The pedal crank of a child's tricycle turns in two bearings, one on each side of the front wheel. This is the bearing. There are two per tricycle, so 100,000 a year.

Datum: the end face of the steel eye that holds it, on the wheel's side.

- The eye is 12 mm long with a 13.6 mm bore.
- The crank is a 10 mm painted steel rod. The bearing must be threaded on from the rod's end, past bends of 18 mm centre-line radius.
- The wheel hub's end ring, 17.6 mm inside and 22 mm outside, turns with the crank 2.1 mm from the datum. It must never rub on the steel eye.
- Load: about 420 N across the rod, at up to 75 turns a minute.
- Water and grit get in. Grease at assembly is allowed, but nothing later.

Getting past the bends decides the shape. Over its 13.6 mm length, a rod bent to 18 mm radius bows about 1.3 mm, far more than the running play. The bush is therefore slit along one side, 1.2 mm wide at the flange, and springs open as it passes. Once it is in the eye, the steel holds it closed.

PA6 is springy enough for this and runs well on greased steel; wear of the crank's paint is to be tested. The load gives 420/(10 × 13.6) = 3.1 MPa.

A flange of 22 mm diameter and 1.6 mm thickness lies between the eye and the hub's ring. It takes the side thrust and leaves 0.5 mm of gap. The bore averages 10.4 mm and the wall is an even 1.6 mm, with inside and outside drafted the same way for moulding. Next to the flange the outside is 13.69 mm, a press of 0.09 mm in the eye.

The part in CadQuery (millimetres):

```python
"""Crank bush."""

import math
import cadquery as cq

DRAFT = 0.7
PRESS = 0.09
LIGHT_WALL = 1.2
EYE_D = 16
EYE_L = 12
EYE_FLANGE = 1.6
EYE_SLIT = 1.2
BORE_D = 10.4


def tan(degrees):
    return math.tan(math.radians(degrees))


def turned(*corners):
    """A body of revolution about Z from (r, z) corners."""
    return cq.Workplane("XZ").polyline(corners).close().revolve(360, (0, 0, 0), (0, 1, 0))


def block(length, width, root, tip, draft=DRAFT):
    """A rib or pocket along Z, length by width at its tip and wider toward its root."""
    grow = 2 * abs(tip - root) * tan(draft)
    return (
        cq.Workplane("XY", origin=(0, 0, tip))
        .rect(length, width)
        .workplane(offset=root - tip)
        .rect(length + grow, width + grow)
        .loft()
    )


seat, bore, lean = EYE_D / 2 - LIGHT_WALL + PRESS / 2, BORE_D / 2, (EYE_L + EYE_FLANGE) / 2 * tan(0.55)
bush = turned(
    (bore + lean, -EYE_FLANGE),
    (11, -EYE_FLANGE),
    (11, 0),
    (seat, 0),
    (seat - EYE_L * tan(0.55), EYE_L - 0.6),
    (seat - 0.4, EYE_L),
    (bore - lean, EYE_L),
)
bush = bush.cut(block(EYE_SLIT, 3 * bore, EYE_L, -EYE_FLANGE).translate((0, 2 * bore, 0)))

result = bush
```
